When a prosthetic thumb bends at its base, a link has to bend its tip as well. One is needed per hand, 12 a year.

Datum: the thumb's base hinge; y toward its back, z along it, thumb at mid-travel.
- Lower end: turns on a fixed 3 mm steel shoulder at (y 9.4, z 0).
- Upper end: turns on a 3.04 mm plastic pin at (y 3.9, z 30.3), fixed in the thumb tip. The pocket round that pin has a radius of 3.2 mm.
- Sideways that pocket is 4 mm wide. A return spring passes just beside it.
- Load: pull only, up to about 150 N if the thumb is forced open. Both ends swing under load, dry and indoors.

The two pins are 30.8 mm apart: the root of 5.5 squared plus 30.3 squared. As the link is only pulled, I make it straight from pin to pin, so it has no bend that could open up.

It is PETG, printed flat and solid, so the pull runs within the layers and never across them. The thickness is 3 mm, which leaves 1 mm of the side room free. A shank 3 mm wide then carries 150 / 9 = 17 MPa.

The eyes decide the strength. They can be at most 6.4 mm across in the pocket. I take 5.4 mm, which leaves 0.5 mm all round. With 3.2 mm holes, the section beside each pin is (5.4 - 3.2) x 3 = 6.6 mm2, or 23 MPa at 150 N. Both holes are drilled in one jig after printing, because their distance sets the angle of the thumb tip.

The model, in FreeCAD:

```python
"""Thumb link. It lies flat, with its lower hole at the origin: x is the brief's y, y is the brief's z, and z runs through the thickness."""

import math
import FreeCAD as App
import Part
from FreeCAD import Vector

BORE_PLAY = 0.1  # a drilled pivot over its pin
THUMB_ANCHOR = (9.4, 0)
THUMB_LINK_PIN = (3.9, 30.3)
PIN_D = 3
LINK_T = 3
LINK_W = 3
THUMB_EYE_R = 2.7

ends = [Vector(p[0] - THUMB_ANCHOR[0], p[1] - THUMB_ANCHOR[1], 0) for p in (THUMB_ANCHOR, THUMB_LINK_PIN)]
d = PIN_D + 2 * BORE_PLAY

# The bar runs from eye centre to eye centre
bar = Part.makeBox(ends[1].Length, LINK_W, LINK_T, Vector(0, -LINK_W / 2, 0))
bar.rotate(Vector(0, 0, 0), Vector(0, 0, 1), math.degrees(math.atan2(ends[1].y, ends[1].x)))

eyes = [Part.makeCylinder(THUMB_EYE_R, LINK_T, p) for p in ends]
holes = [Part.makeCylinder(d / 2, LINK_T, p) for p in ends]

part = bar.multiFuse(eyes).removeSplitter()
result = part.cut(holes).removeSplitter()
Part.show(result)
```
